- Clamps a track roller, its spacer bush and the carriage plate into one stack on a cutting machine.
- The stack, from below: inner ring 15.9 long, 12 bore, 17.7 outside; bush 21.5 long, 12 bore, its spigot going 11 further into the plate; plate 12 thick; captive nut M12, 10 thick.
- The roller's seal, beside the inner ring, is set back 0.5 and must not be rubbed.
- It is tightened from below with a socket, as the nut on top can't be reached.
- The roller is loaded with 1 kN along the axle, 20.65 off its centre line.
- Grit and vibration; 1200 wanted a year.

The grip is 15.9 + 21.5 + 12 = 49.4 mm, and the nut adds 10, so a 60 mm shank fills the thread and stands out by 0.6. The M12 thread is 16 long and starts at 44, inside the plate's thickness, so the nut can always draw the stack tight. The plain part is 11.96 across, which locates the roller closely in its 12 mm bore.

The offset load bends the axle with 1000 x 20.65 = 21 N m. If the clamped bush carried none of it, the thread's 9.85 mm root would see 32 x 20,650 / (π x 9.85³) = 220 MPa. That is why I use 42CrMo4 and not free-cutting steel.

It is turned from 18 mm hexagon bar against the tailstock, so the head needs no milling. The head is 4 mm thick and covers the inner ring. Its edges reach over the seal, which is set back 0.5 and so stays clear. It is blackened. Against vibration it has only its preload, so it must be tightened to a set torque.

The part in build123d (millimetres):

```python
"""Rail axle."""

from collections import namedtuple
from build123d import *

COARSE = {3: 0.5, 4: 0.7, 5: 0.8, 6: 1.0, 8: 1.25, 12: 1.75}
Roller = namedtuple("Roller", "bore d w ring reach bush_af bush_l nose seat throw axle_af head axle_l thread_l")
Y_ROLLER = Roller(bore=12, d=35, w=15.9, ring=17.7, reach=20.65, bush_af=22, bush_l=21.5, nose=20, seat=17, throw=1, axle_af=18, head=4, axle_l=60, thread_l=16)
AXLE_FIT = 0.04


def outline(points, plane=Plane.XY):
    area = sum(a[0] * b[1] - b[0] * a[1] for a, b in zip(points, [*points[1:], points[0]]))
    with BuildSketch(plane) as sketch:
        Polygon(*(points if area > 0 else points[::-1]), align=None)
    return sketch.sketch


def half_section(points):
    """The (radius, z) outline of a turned piece, ready to revolve."""
    return outline(points, Plane.XZ)


def hexagon(af, z=0, plane=Plane.XY):
    with BuildSketch(plane.offset(z)) as sketch:
        RegularPolygon(af / 2, 6, major_radius=False)
    return sketch.sketch


def axle_line(roller):
    r, end, start, shank_r = roller.bore / 2, roller.axle_l, roller.axle_l - roller.thread_l, (roller.bore - AXLE_FIT) / 2
    lead = 0.72 * COARSE[roller.bore]
    return [(r - lead, end), (r, end - lead), (r, start), (shank_r, start - 1), (shank_r, 0)]


roller = Y_ROLLER

with BuildPart() as part:
    revolve(half_section([(0, 0), (0, roller.axle_l), *axle_line(roller)]), Axis.Z)
    extrude(hexagon(roller.axle_af), amount=-roller.head)

result = part.part
```
